A small classroom robot has two identical decks, 23 mm apart, mounted the same way up. Positions are x, y from the deck's centre, front at −x.

- Standoffs, M3: (±40.2, 0) and (0, ±15).
- Ball caster on the lower deck: M3 stem at (−47, 0).
- Drive plates: tabs 5 × 1.5 mm, long side along x, centred at x = −9.5 and 0.5, y = ±22.5.
- Wheels start at y = ±46.5, drive nuts at ±42.75.
- Encoder discs, 24 mm, on shaft ends at (16.2, ±14.25), axis along y, 11.5 mm from the deck's face.
- Micro servo: body 12.5 × 23.2 mm, centred at (−30.8, 4.7), long side along y, screws 28 mm apart.
- Many places for M2.5 screws and 2.5 mm ties.
- Load: 2.5 N on top. A wall hit puts about 80 N sideways on the caster, 14.7 mm below mid-thickness.
- At most 26 g each.
- 60,000 a year, indoors.

Everything is a hole in a flat plate, and 60,000 a year pays for a progressive die, so the deck is stamped from 5052-H32 sheet, tumbled and anodised.

It is a 100 mm disc with flats 85 mm apart, which leaves 4 mm to each wheel and 0.25 mm to the nuts. Tab slots of 5.2 × 1.6 mm give 0.2 mm of play lengthwise and 0.1 mm across. The servo window is 12.7 × 23.4 mm. The discs reach 0.5 mm into the 18 mm arm of a cross-shaped opening. Screws and ties use 3 mm holes and slots, and two curved slots near the rear rim.

The front rim has no such slots, because a pair there would leave only 11.6 mm of metal behind the caster. At 1.5 mm thick that would see 30 × 14.7 / 4.35 = 100 MPa from a 30 N knock, half of yield, but the 80 N hit would give about 270 MPa and bend the tip. Sheet of 2 mm would hold but weigh about 30 g, over the limit. At 193 MPa yield the hit needs 80 × 14.7 / 193 = 6.1 mm³, which is 16.3 mm of metal at 1.5 mm thick. With its front rim whole the deck is over 40 mm wide there, so it holds with less than half of that width at work, and it weighs about 23.5 g.

CAD program (CadQuery, mm):

```python
"""Deck."""

import math

import cadquery as cq

SHEET = 1.5
DECK_D, DECK_W = 100, 85
AXLE_X = 16.2
M3_CLEAR = 3.2
STANDOFFS = [(-40.2, 0), (40.2, 0), (0, 15), (0, -15)]
CASTER_X = -47  # a wall hit puts about 80 N sideways on the cup, so the rim beside this hole has no slots
BRACKET_W, TAB_W, BRACKET_Y = 15, 5, 22.5
TAB_PLAY = 0.2
TAB_SIDE_PLAY = 0.1
TAB_SLOT_R = 0.15
MOUNT_X = -20.7
BRACKET_X = AXLE_X + MOUNT_X
PUNCH_R = 0.3


def both_sides(*spots):
    """Each spot and its mirror image about the x axis."""
    return [(x, side * y, *rest) for x, y, *rest in spots for side in ((1, -1) if y else (1,))]


SERVO_X, SERVO_Y, SERVO_PITCH = -30.8, 4.7, 28  # window for a 9 g micro servo, its shaft on the centre line
SERVO_WINDOW = (12.7, 23.4)  # takes the SG90 (12.2 x 23) and the FS90 (12.5 x 23.2)
CROSS_Y = 16
DECK_HOLES = [
    (0, 0, 15),
    *[(x, y, M3_CLEAR) for x, y in [*STANDOFFS, (CASTER_X, 0), (-CASTER_X, 0)]],
    *[(x, y, 3) for x, y in both_sides((-33, 33), (-12.5, 33), (12.5, 33), (33, 33), (-20.2, 8), (-20.2, 20),
                                       (8.4, 8.4), (8.4, 23.5), (AXLE_X, 5.7), (AXLE_X, 26.5))],
    (32, 25, 3), (30.6, -23.3, 3),
    *[(SERVO_X, SERVO_Y + side * SERVO_PITCH / 2, 2) for side in (1, -1)],
]
DECK_SLOTS = both_sides((-17, 0, 10, 3), (-13, 10, 10, 3), (23, 0, 20, 3), (32.5, 10, 15, 3))
DECK_OPENINGS = [(SERVO_X, SERVO_Y, *SERVO_WINDOW), *both_sides((0, 26.5, 7.5, 3), (0, 38.2, 12, 3))]
TAB_SLOTS = both_sides(*[(BRACKET_X + side * (BRACKET_W - TAB_W) / 2, BRACKET_Y, TAB_W + TAB_PLAY, SHEET + TAB_SIDE_PLAY) for side in (1, -1)])
CROSS_ARMS = [(18, 4.5), (6.2, 14)]
RIM_SLOT_R, RIM_SLOT_W, RIM_SLOT_FROM, RIM_SLOT_ARC = 45.8, 3.2, 9.3, 24


def flatted(d, across):
    """A round plate with two flats that face +y and -y."""
    flats = cq.Workplane("XY").rect(d + 1, across).extrude(SHEET)
    return cq.Workplane("XY").circle(d / 2).extrude(SHEET).intersect(flats)


def cross_cutter():
    cross = cq.Workplane("XY")
    for length, width in CROSS_ARMS:
        cross = cross.union(cq.Workplane("XY").rect(length, width).extrude(SHEET))
    return cross.edges("|Z").fillet(PUNCH_R)


def rim_slot_starts():
    """At the rear only: the front rim stays whole to carry the caster."""
    return [RIM_SLOT_FROM, -RIM_SLOT_FROM - RIM_SLOT_ARC]


def polar(r, angle):
    return r * math.cos(math.radians(angle)), r * math.sin(math.radians(angle))


def rim_slot(start):
    inner, outer = RIM_SLOT_R - RIM_SLOT_W / 2, RIM_SLOT_R + RIM_SLOT_W / 2
    middle, end = start + RIM_SLOT_ARC / 2, start + RIM_SLOT_ARC
    return (
        cq.Workplane("XY")
        .moveTo(*polar(outer, start))
        .threePointArc(polar(outer, middle), polar(outer, end))
        .tangentArcPoint(polar(inner, end), relative=False)
        .threePointArc(polar(inner, middle), polar(inner, start))
        .tangentArcPoint(polar(outer, start), relative=False)
        .close()
        .extrude(SHEET)
    )


deck = flatted(DECK_D, DECK_W)

holes = cq.Workplane("XY")
for x, y, d in DECK_HOLES:
    holes = holes.moveTo(x, y).circle(d / 2)
for x, y, length, width in DECK_SLOTS:
    holes = holes.moveTo(x, y).slot2D(length, width)
deck = deck.cut(holes.extrude(SHEET))

for openings, corner in ((DECK_OPENINGS, PUNCH_R), (TAB_SLOTS, TAB_SLOT_R)):
    for x, y, length, width in openings:
        deck = deck.cut(
            cq.Workplane("XY").moveTo(x, y).rect(length, width).extrude(SHEET).edges("|Z").fillet(corner)
        )

cross = cross_cutter()
for x, y in both_sides((AXLE_X, CROSS_Y)):
    deck = deck.cut(cross.translate((x, y, 0)))

for start in rim_slot_starts():
    deck = deck.cut(rim_slot(start))

result = deck
```
